Two ball bearings sit in the ends of a steel housing, one at each end, and each end needs a cover that keeps its bearing in. That makes 240 a year.

From the housing's end face: the housing is 104 mm across, and the bearing's bore is 80 mm across and 21.2 mm deep. The bearing is 80 x 35 x 21 mm, sealed, with its outer ring pressed in. Its inner ring is about 50 mm outside and turns at 1,400 rpm with the shaft. Four M5 threads lie on a 92 mm circle, for screws with 5 mm high heads.

A heavy weight swings past 12 mm from the housing's face, and nothing may touch it. At the lower end the cover backs up the press fit under a rotor of about 6 kg, which shakes. The space is enclosed but can get damp.

The press fit holds the bearing; the cap is there in case it creeps. A flat ring is enough, laser-cut from mild steel, tumbled to take off the burrs and zinc-plated against damp.

The outside is 104 mm, flush with the housing. The 70 mm hole covers 5 mm of the outer ring all round, and stays 10 mm clear of the turning inner ring. The bearing has its own seals, so the cap needs no lip.

The cap is 4 mm thick. With the 5 mm screw heads it takes 9 of the 12 mm in front of the weight, which leaves 3 mm of air. Its four 5.5 mm holes lie on the 92 mm circle, with 3.2 mm of metal to the edge.

The bearing lies 0.2 mm below the housing's face, so the flat cap seats on the housing and doesn't squeeze the ring.

The model, in FreeCAD:

```python
"""Bearing cap. Covers the outer ring only."""

import FreeCAD as App
import Part
from FreeCAD import Vector

CLEAR = {5: 5.5, 6: 6.6, 8: 9}  # clearance holes for screws
HOUSING_D = 104
HOUSING_BORE = 70
CAP_T = 4

cap = Part.makeCylinder(HOUSING_D / 2, CAP_T)
bore = Part.makeCylinder(HOUSING_BORE / 2, CAP_T + 2, Vector(0, 0, -1))
holes = [
    Part.makeCylinder(CLEAR[5] / 2, CAP_T + 2, Vector(x, y, -1))
    for x, y in [(46, 0), (0, 46), (-46, 0), (0, -46)]
]

result = cap.cut([bore] + holes)
Part.show(result)
```
